- Push key for "forward" or "back" on a toy's remote control; the same part serves both, so 400,000 a year.
- Datum: the handset's underside, z = 0, and the middle of its key deck.
- Opening in the domed upper shell: a triangle with corners (±9.5, 1.9) and (0, 11.4), rounded by 2 and larger all round: by 0.25 at z 28.9, where its guide walls end, tapering to 0.19 at the shell's surface.
- Below is a rubber dome with a flat top 6.4 across, at (0, 5.8), z 27.9. It pushes the key up and closes the contact after 0.9 of travel.
- The shell's surface there is about z 34 to 35.
- A thumb may press anywhere on the key. It must not jam, fall out or sink below the shell.

A flange does two jobs here. It is 1 mm thick and 0.8 mm wider than the key all round, so it stops under the guide walls and keeps the key in, and it rests right on the dome at z 27.9.

The top follows the shell's curve and stands 2 mm proud. After the 0.9 mm stroke, 1.1 mm still shows, so a thumb always finds it. The middle of the top is sunk by 0.4 mm.

ABS, moulded, with the parting under the flange. The key is hollow, with side walls of about 1.4 mm, since a solid block more than 8 mm high would sink on its visible face. That leaves nothing above the dome's centre, so a 2.2 mm post runs down from the top at (0, 5.8) and passes the press to the contact. The sides taper by 0.6° toward the top, as the guide does, so the clearance stays even along the whole wall.

CAD program (build123d, mm):

```python
"""Walk key, where it sits in the handset: z = 0 is the underside, and the middle of the key deck is at y = 28."""

import math
from functools import cache
from build123d import *

CUT, KEEP = Mode.SUBTRACT, Mode.INTERSECT
TOP = 1
XY = Plane.XY


def both(half):
    """A closed outline from its right half, bottom to top."""
    return half + [(-p[0], *p[1:]) for p in reversed(half) if p[0]]


def sin(angle):
    return math.sin(math.radians(angle))


def cos(angle):
    return math.cos(math.radians(angle))


def tan(angle):
    return math.tan(math.radians(angle))


DRAFT = 0.6
SKIN_DRAFT = 2
RELIEF = 0.5
LOFT_ANGLES = (0, 6, 13, 21, 29, 37, 45, 53, 61, 69, 76, 82, 87)  # of the sections, from outline to summit
SEAM_Z, DECK_Y = 19.5, 28  # handset: height of its seam, middle of its key deck
SEAM = XY.offset(SEAM_Z)
DECK = (SEAM, (0, DECK_Y), (15.5, 17.5), both([(0, 5, 2.8), (15, 7.5, 2.8), (26.5, 16, 2.8), (30, 28, 2.8), (26.5, 40, 2.8), (15, 48.5, 2.8), (0, 51, 2.8)]))
END_KEY = [(-9.5, DECK_Y + 1.9, 2), (9.5, DECK_Y + 1.9, 2), (0, DECK_Y + 11.4, 2)]
DEMO_Y = -1
DEMO_D = 8.6
KEY_PROUD = 2
DEMO_KEY = [(DEMO_D / 2 / cos(45) * cos(a), DEMO_Y + DEMO_D / 2 / cos(45) * sin(a), DEMO_D / 2) for a in range(45, 360, 90)]
KEY_SPOTS = [(14.8, DECK_Y), (-14.8, DECK_Y), (0, DECK_Y + 5.8), (0, DECK_Y - 5.8), (0, DEMO_Y)]
KEY_Z = 27.9
KEY_SEAT = KEY_Z + 1


@cache
def _loft(plane, summit, high, outline, side, inset, past):
    plane, high, count = Plane(*plane), high - inset, min(2 * len(outline), 32)
    points = [Vector(p) for p in outline]
    way = (points[1] - points[0]).normalized() + (points[0] - points[-1]).normalized()
    rim = Edge.make_spline(points + points[:1], [way.normalized()] * 2, scale=False)
    rays = []
    for k in range(count):
        p, t = rim.position_at(k / count), rim.tangent_at(k / count)
        rays.append((Vector(p.X, p.Y) + Vector(-t.Y, t.X).normalized() * inset - Vector(summit), p.Z))
    sections, half = [], count // 2
    for angle in LOFT_ANGLES:
        ring = []
        for ray, n in rays:
            out, up = (v / (cos(angle) ** n + sin(angle) ** n) ** (1 / n) for v in (cos(angle), sin(angle)))
            up = 1 if angle == LOFT_ANGLES[-1] else up
            out *= 1 - tan(SKIN_DRAFT) * up * high / ray.length
            ring.append(plane.from_local_coords(Vector(summit) + ray * out + Vector(0, 0, side * (up * (high + past) - past))))
        ways = [((ring[k + 1] - ring[k - 1]) * 8 - (ring[k + 2] - ring[k - 2])) / 12 for k in (0, half)]
        arcs = (ring[:half + 1], ways), (ring[half:] + ring[:1], ways[::-1])
        sections.append(Wire([Edge.make_spline(*arc, parameters=list(range(half + 1)), scale=False) for arc in arcs]))
    return Solid.make_loft(sections)


def pillow(form, side, inset=0, past=0):
    """Half of a sculpted body, lofted from its outline to its summit. inset moves its skin inward; past carries it beyond the parting."""
    plane, summit, heights, points = form
    return _loft(tuple(tuple(v) for v in (plane.origin, plane.x_dir, plane.z_dir)), summit, heights[side < 0], tuple(points), side, inset, past)


def outline(points, grow=0):
    """A flat face through corners (u, v, radius), grown all round."""
    corners = [(Vector(p[0], p[1]), p[2] if len(p) > 2 else 0) for p in points]
    if sum(a.cross(b).Z for (a, _), (b, _) in zip(corners, corners[1:] + corners[:1])) < 0:
        corners.reverse()
    bends = []
    for k, (p, r) in enumerate(corners):
        a, b = (p - corners[k - 1][0]).normalized(), (corners[(k + 1) % len(corners)][0] - p).normalized()
        half = math.atan2(a.cross(b).Z, a.dot(b)) / 2
        out = Vector((a + b).Y, -(a + b).X).normalized()
        p, r = p + out * grow / math.cos(half), max(r + math.copysign(1, half) * grow, 0) if r else 0
        reach = r * abs(math.tan(half))
        bends.append((p - a * reach, p - out * math.copysign(r / math.cos(half) - r, half), p + b * reach))
    edges = []
    for (start, middle, end), following in zip(bends, bends[1:] + bends[:1]):
        if (end - start).length > 1e-4:
            edges.append(Edge.make_three_point_arc(start, middle, end))
        if (following[0] - end).length > 1e-4:
            edges.append(Edge.make_line(end, following[0]))
    return Face(Wire(edges))


def prism(plane, points, start, end, draft=0, grow=0):
    """An outline extruded from depth start to depth end; it widens on the way by draft."""
    if draft > 0:
        start, end, grow = end, start, grow + abs(end - start) * tan(draft)
    way, length = math.copysign(1, end - start), abs(end - start)
    face = outline([(way * p[0], *p[1:]) for p in points], grow)
    solid = Solid.extrude_taper(face, (0, 0, length), abs(draft)) if draft else Solid.extrude(face, (0, 0, length))
    return Plane(plane.origin + plane.z_dir * start, plane.x_dir * way, plane.z_dir * way) * solid


def rod(plane, at, d, start, end, draft=0):
    """A round feature, d across at depth start; it widens toward depth end by draft."""
    way, length = math.copysign(1, end - start), abs(end - start)
    base = Plane(plane.from_local_coords((at[0], at[1], start)), plane.x_dir * 0.8 + plane.y_dir * 0.6, plane.z_dir * way)
    return Solid.make_cone(d / 2, d / 2 + length * tan(draft), length, base) if draft else Solid.make_cylinder(d / 2, length, base)


def sink(form, side, tools, depth=RELIEF):
    """Sinks a sculpted skin evenly where the tools meet it."""
    add([tool - pillow(form, side, depth, 0.6) for tool in tools], mode=CUT)


points = END_KEY
plunger = KEY_SPOTS[2]
form = DECK

with BuildPart() as cap:
    add(prism(XY, points, KEY_Z, 42, -DRAFT))
    add(pillow(form, TOP, -KEY_PROUD), mode=KEEP)
    if points is not DEMO_KEY:
        sink(form, TOP, [prism(XY, points, KEY_SEAT, 45, grow=-1.7)], 0.4 - KEY_PROUD)
    extrude(XY.offset(KEY_Z) * outline(points, 0.8), KEY_SEAT - KEY_Z)
    add(prism(XY, points, KEY_Z - 1, 42, -DRAFT, -1.4) & pillow(form, TOP, 0.1), mode=CUT)
    add(rod(XY, plunger, 2.2, KEY_Z, 42, DRAFT) & pillow(form, TOP, -0.6))

result = cap.part
```
